The satellite receiver of a spraying drone stands on a round mast, 6 mm thick and 84 mm long, and this part is the mast's foot. It sits outside the plastic canopy, on a side wall that leans inward by 2 degrees; the mast itself must be vertical. Behind the wall, a metal bracket offers two M3 threads on a level line, 8 mm to each side of the mast. The receiver and its stem weigh 38 g, centred about 90 mm above the foot, and a hard landing triples that weight. Rain and crop chemicals reach it. We need 2,000 a year.

The load is small: 38 g at three times its weight is 1.1 N, and at 90 mm it gives 0.1 N m. What matters is a straight mast and a simple piece at 2,000 a year. I saw it from 25 x 16 mm 6061 bar with 2 mm corners, to a height of 18 mm, and drill three holes in a jig.

The mast's hole is tilted by 2 degrees to the back face, which cancels the lean of the wall. It is 6.1 mm wide, which leaves room for adhesive and for the anodising, and 14 mm deep, more than twice the mast's diameter. It is blind, so the mast stands on its end.

Two 3.4 mm holes go straight through the 16 mm depth, 8 mm to each side. That leaves 3.2 mm of metal beside the mast's hole and 2.8 mm to the ends. The screws clamp the canopy's wall between this block and the bracket.

CAD program (FreeCAD, mm):

```python
"""Mast block, drawn lying on its back: z points out of the canopy's wall and y up along it. The origin lies on the wall, midway between the two screws."""

import math
import FreeCAD as App
import Part
from FreeCAD import Vector

CLEAR = {3: 3.4, 4: 4.5}
SHELL_DRAFT = 2
MAST_D = 6
MAST_BLOCK = (16, 25, 18)
MAST_CORNER = 2
MAST_SCREW_Y = 8
UP, DOWN = Vector(0, 0, 1), Vector(0, 0, -1)


def tan(angle):
    return math.tan(math.radians(angle))


def hole(at, along, d, depth):
    return {"at": at, "along": along, "d": d, "depth": depth}


def drilled(holes):
    """What drill and tap take away for a table of holes."""
    cuts = []
    for h in holes:
        at, along = h["at"], h["along"]
        r, deep = h["d"] / 2, h["depth"]
        shank = Part.makeCylinder(r, deep + 0.5, at - along * 0.5, along)
        tip = Part.makeCone(r, 0, r / tan(59), at + along * deep, along)
        cuts.append(shank.fuse(tip).removeSplitter())
    return cuts


MAST_FOOT = App.Placement(Vector(0, MAST_BLOCK[2] / 2, 9.5), App.Rotation(Vector(1, 0, 0), -90 + SHELL_DRAFT))
MAST_HOLES = [
    hole(MAST_FOOT.Base, MAST_FOOT.Rotation.multVec(DOWN), MAST_D + 0.1, 14),
    *[hole(Vector(s * MAST_SCREW_Y, 0, 0), UP, CLEAR[3], MAST_BLOCK[0] + 1) for s in (1, -1)],
]

block = Part.makeBox(MAST_BLOCK[1], MAST_BLOCK[2], MAST_BLOCK[0], Vector(-MAST_BLOCK[1] / 2, -MAST_BLOCK[2] / 2, 0))
block = block.makeFillet(MAST_CORNER, [e for e in block.Edges if e.BoundBox.YLength > 1])
for cutter in drilled(MAST_HOLES):
    block = block.cut(cutter)

result = block
Part.show(result)
```
